The fork joins a sprung swivel stem to a castor wheel. Datum: the stem's axis, at the level where the spring rests on the fork.

Above: an 18 mm steel stem with an M8 thread in its lower end; a spring 34 mm across; and the cart's underside, 31 mm up, which comes 10 mm nearer on full travel.

Below: a wheel 186 mm in diameter and 44 mm wide. Its axle lies 63 mm behind the datum and 144 mm under it. The hub with its bushes is 47.8 mm wide and is clamped by an M8 bolt.

The wheel pushes up with 500 N. A 20 mm sill strikes it with 1.5 kN, up and to the rear, 38 degrees off the vertical. It also takes knocks from the side, on wet floors. 400 a year are needed, and there is no money for dies.

A crown, two swept blades and their rounded joints would be many welds in steel. Cast in A356 they are one piece, and at 400 a year a sand mould pays where a die doesn't. It is cast on its side with 2 degrees of draft from the middle plane, and a core forms the 52 mm gap.

Only the fits and the crown's top are milled. The top is drawn flat, without draft, so the pattern carries 2 mm more there, drafted, to be milled off. Inside each blade a raised pad brings the gap down to 48 mm, so the whole inner face needn't be cut, and the hub stack has 0.2 mm of play before the bolt closes it.

The stem is pressed in 28 mm deep, on 7.4 mm of metal that its screw pulls against. The arch lies 37 mm down, 14 mm over the tyre's top.

The blades are 9 mm thick and taper from 59 to 43 mm. The blow at a sill, 1.2 kN up and 0.9 kN to the rear, bends them with under 20 MPa, which leaves the rest for side knocks.

CAD program (CadQuery, mm):

```python
"""Castor fork."""

from math import radians, tan
import cadquery as cq

SIDES = (-1, 1)  # left, right
CLEAR = {3: 3.4, 4: 4.5, 5: 5.5, 6: 6.6, 8: 9, 10: 11}  # ISO 273 clearance holes
LEAD = 0.5  # lead-in chamfers
TRAIL = 63
CASTOR_R = 93
CROWN_Z, CROWN_D, CROWN_H = 237, 48, 15
STEM_D = 18
STEM_SET = 28
FORK_W, FORK_GAP, FORK_ARCH, FORK_ARCH_R, FORK_DRAFT = 70, 52, 37, 14, 2
FORK_ROWS = [((-21, -5), (21, -5), 42, 19), ((-26, -17), (31, -14), 58, 19), ((-24, -31), (38, -24), 67, 13), ((-17, -46), (43, -36), FORK_W, 8)]
FORK_DROP, FORK_EDGE_R, BLADE_STEPS = CROWN_Z - CASTOR_R, 6, 8
FORK_TIP = ((TRAIL - 20, -FORK_DROP - 10), (TRAIL + 20, -FORK_DROP + 10))
FORK_ROWS += [(*[tuple(a + (b - a) * k / BLADE_STEPS for a, b in zip(p, q)) for p, q in zip(FORK_ROWS[-1], FORK_TIP)], FORK_W, FORK_EDGE_R) for k in range(1, BLADE_STEPS + 1)]
PAD_D, PAD_GAP, BOLT_SEAT, SPOT_D, STEM_SCREW_SEAT, AXLE_HOLE = 22, 48, 33.4, 18, 35.4, 8.2


def outline(points, plane):
    """A face through (x, y) corners; (x, y, r) rounds that corner."""
    face = cq.Face.makeFromWires(cq.Wire.makePolygon([cq.Vector(*p[:2]) for p in points], close=True))
    for p in points:
        if len(p) == 3:
            corner = cq.Vector(p[0], p[1], 0)
            face = face.fillet2D(p[2], [min(face.Vertices(), key=lambda v: (v.Center() - corner).Length)])
    return face.moved(cq.Location(plane))


def turned(points):
    """A round piece from its (radius, z) half section."""
    return cq.Workplane("XZ").newObject([outline(points, cq.Plane.named("XZ"))]).revolve(360, (0, 0, 0), (0, 1, 0))


def fork_section(front, rear, width, radius, half=False):
    """A rounded section between two edges of the fork, drafted both ways from its middle plane."""
    a, b = cq.Vector(front[0], 0, front[1]), cq.Vector(rear[0], 0, rear[1])
    plane = cq.Plane((a + b) * 0.5, xDir=b - a, normal=(b - a).cross(cq.Vector(0, 1, 0)))
    u, v = (b - a).Length / 2, width / 2
    lean = u - v * tan(radians(FORK_DRAFT))
    points = [(lean, -v, radius), (u, 0), (lean, v, radius)]
    return outline(points + ([(0, v), (0, -v)] if half else [(-p[0], *p[1:]) for p in reversed(points)]), plane)


def fork_skin():
    """The fork's outside: a round crown that flows into swept blades with round ends."""
    blades = cq.Workplane(obj=cq.Solid.makeLoft([fork_section(*row).outerWire() for row in FORK_ROWS]))
    ends = (
        cq.Workplane("XY")
        .newObject([fork_section(*FORK_ROWS[-1], half=True)])
        .revolve(180, (TRAIL, 0, -FORK_DROP), (TRAIL, 1, -FORK_DROP))
    )
    crown = turned([(0, -CROWN_H), (CROWN_D / 2, -CROWN_H), (CROWN_D / 2, 0, 4), (0, 0)])
    return blades.union(ends).union(crown)


def fork_gap(pad_gap):
    """The room for the wheel between the blades, less the two axle pads."""
    w = FORK_GAP / 2
    points = [(-w, -FORK_DROP - 40), (w, -FORK_DROP - 40), (w, -FORK_ARCH - 1, FORK_ARCH_R), (0, -FORK_ARCH), (-w, -FORK_ARCH - 1, FORK_ARCH_R)]
    gap = cq.Workplane("YZ").newObject([outline(points, cq.Plane.named("YZ", (-50, 0, 0)))]).extrude(160)
    for s in SIDES:
        plane = cq.Plane((TRAIL, s * w, -FORK_DROP), xDir=(1, 0, 0), normal=(0, -s, 0))
        gap = gap.cut(cq.Workplane(plane).circle(PAD_D / 2 + 1).extrude(w - pad_gap / 2, taper=15))
    return gap


fork = fork_skin().cut(fork_gap(PAD_GAP))
# stem seat and the spot face for its screw
fork = fork.cut(
    turned([(0, 0), (STEM_D / 2 + LEAD, 0), (STEM_D / 2, -LEAD), (STEM_D / 2, -STEM_SET), (CLEAR[8] / 2, -STEM_SET), (CLEAR[8] / 2, -STEM_SCREW_SEAT),
            (SPOT_D / 2, -STEM_SCREW_SEAT), (SPOT_D / 2, -FORK_ARCH - 1), (0, -FORK_ARCH - 1)])
)
fork = fork.cut(cq.Workplane("XZ", origin=(TRAIL, 0, -FORK_DROP)).circle(AXLE_HOLE / 2).extrude(FORK_W, both=True))
for s in SIDES:
    plane = cq.Plane((TRAIL, s * BOLT_SEAT, -FORK_DROP), xDir=(1, 0, 0), normal=(0, s, 0))
    fork = fork.cut(cq.Workplane(plane).circle(SPOT_D / 2).extrude(5))

result = fork
```
